Please design the plate that joins a robot's crosswise arm to its traverse guides. Datum: the arm's side face x 0, the beam's centre line y 0, the plate's top z 0.

- Below, four guide blocks, 77.5 long in x, centred at x −110/92, y ±60, each with M5 threads 6 deep on 36 × 32.
- Above, the arm's foot covers x 0 to 69.35. The arm is a steel tube with corners of 9.5 mm radius. It has M6 threads at x 21.4/47.4, y ±48/±76, and 6 mm holes for dowels at x 34.4, y ±62.
- Above, a gusset with M6 threads at x −55/−25, y 60.
- Below, the belt's hanger with M6 threads at x −75/−47/−19, y −9, and 6 mm dowels standing 6 high at x 16/51, y −9.

The arm brings 740 N and a roll moment of 430 N m; the hanger, 10.7 kN along x at an end buffer. Indoors, 150 a year.

Four blocks and an arm foot all seat on this plate, so both its faces must be flat and parallel. I cut it from S235 by laser, grind both faces to 10 mm, then drill and ream it. The underside is milled once the arm is welded on, and the finished plate measures 272 × 176 × 9 mm.

The block screws go in from above, beside the arm. Their counterbores are 4.5 mm deep, which leaves 4.5 mm under the head. An M5 × 10 screw then enters the block by 5.5 mm of its 6 mm thread.

The arm and gusset are screwed from below through 6.6 mm holes, in the gap between the blocks. For the roll moment the screws alone would do: it tips the arm about the plate's edge and loads the farthest of the eight with about 0.75 kN each.

The arm's dowels are pressed into the plate. The hanger's dowels slip in, so the plate lifts off with the arm; a buffer's blow presses their holes with 10,700 / (2 × 6 × 6) = 149 MPa.

The same blow swings the arm about the vertical, so its foot is also welded to the plate. The arm's weight lies 430 / 740 = 0.58 m out, which makes 10.7 × 0.58 = 6.2 kN m. Friction under the eight screws takes about 0.7 kN m; without the weld, the rest would put 5.5 / 0.124 = 44 kN on each arm dowel, where even a hardened 6 mm pin shears at about 20 kN.

The weld runs along both sides of the foot over the full 176 mm, with a 4 mm throat, in the grooves under the tube's rounded corners and flush with the arm's sides. Its two runs lie 65 mm apart and have a polar moment of 5.14 million mm⁴. At their ends, 94 mm from the middle, the swing makes 6.2 × 94 / 5.14 = 113 MPa and the push 10,700 / (2 × 176 × 4) = 8 MPa. Together that is about 120 MPa, where a weld in S235 bears about 200.

Screw the arm on, clamp the plate's ends down and weld in short lengths, from side to side, so that the plate bows little. Four counterbores for block screws touch the arm's side at x 69.35; keep copper plugs in them while welding. Then take the screws out, mill the underside flat to 9 mm, square to the arm's side, and put them back.

The blow goes on into the guides, with 6.2 / (2 × 0.202) = 15 kN across each block. Friction under a block's four screws holds about 4 kN, so the plate shifts by up to 0.5 mm, until the screws bear on their holes. They then take up to 15 / 4 = 3.8 kN each; an M5 of class 8.8 shears at about 6.8 kN. After such a blow, fit new block screws and set the arm square again.

The model, in CadQuery:

```python
"""Carriage plate."""

import cadquery as cq

CLEAR = {3: 3.4, 4: 4.5, 5: 5.5, 6: 6.6, 8: 9, 12: 13.5}
COUNTERBORE = {4: 8, 5: 9.5, 6: 11}
DOWEL, TIGHT = 6, 0.02  # seats of pressed pins and rings are so much under size
GUIDE_X_HOLES = (36, 32)
X_RAIL_Y = 60
CARRIAGE_MID = 1018
ARM_X = 1027
PLATE_L, PLATE_W, PLATE_T, X_BLOCK_SPAN, PLATE_SINK = 272, 176, 9, 202, 4.5
PLATE_MID = CARRIAGE_MID - ARM_X
ARM_W = 69.85
SKIM = 0.5
ARM_MID = ARM_W / 2 - SKIM
GUSSET_Y = (52, 68)
GUSSET_FEET = (-55, -25)


def grid(mid, along, across):
    return [(mid[0] + a, mid[1] + b) for a in sorted({-along / 2, along / 2}) for b in sorted({-across / 2, across / 2})]


X_BLOCKS = grid((PLATE_MID, 0), X_BLOCK_SPAN, 2 * X_RAIL_Y)
X_BLOCK_HOLES = [p for mid in X_BLOCKS for p in grid(mid, *GUIDE_X_HOLES)]
HANGER_HOLES, HANGER_DOWELS = [(x, -9) for x in (-66, -38, -10)], [(x, -9) for x in (25, 60)]
ARM_HOLES = [p for across in (152, 96) for p in grid((ARM_MID, 0), 26, across)]
ARM_DOWELS = grid((ARM_MID, 0), 0, 124)
GUSSET_MID = sum(GUSSET_Y) / 2

# underside as milled after the arm's foot is welded on; 10 thick before
plate = (
    cq.Workplane("XY")
    .moveTo(PLATE_MID, 0)
    .rect(PLATE_L, PLATE_W)
    .extrude(-PLATE_T)
    .edges("|Z")
    .fillet(5)
)

plate = (
    plate.faces(">Z")
    .workplane(origin=(0, 0, 0))
    .pushPoints(X_BLOCK_HOLES)
    .cboreHole(CLEAR[5], COUNTERBORE[5], PLATE_SINK)
    .pushPoints([(x + PLATE_MID, y) for x, y in HANGER_HOLES] + [(x, GUSSET_MID) for x in GUSSET_FEET] + ARM_HOLES)
    .hole(CLEAR[6])
    .pushPoints(ARM_DOWELS)
    .cskHole(DOWEL - TIGHT, DOWEL - TIGHT + 2 * 0.3, 90)
    .pushPoints([(x + PLATE_MID, y) for x, y in HANGER_DOWELS])
    .cskHole(DOWEL + 0.02, DOWEL + 0.02 + 2 * 0.3, 90)
)

result = plate
```
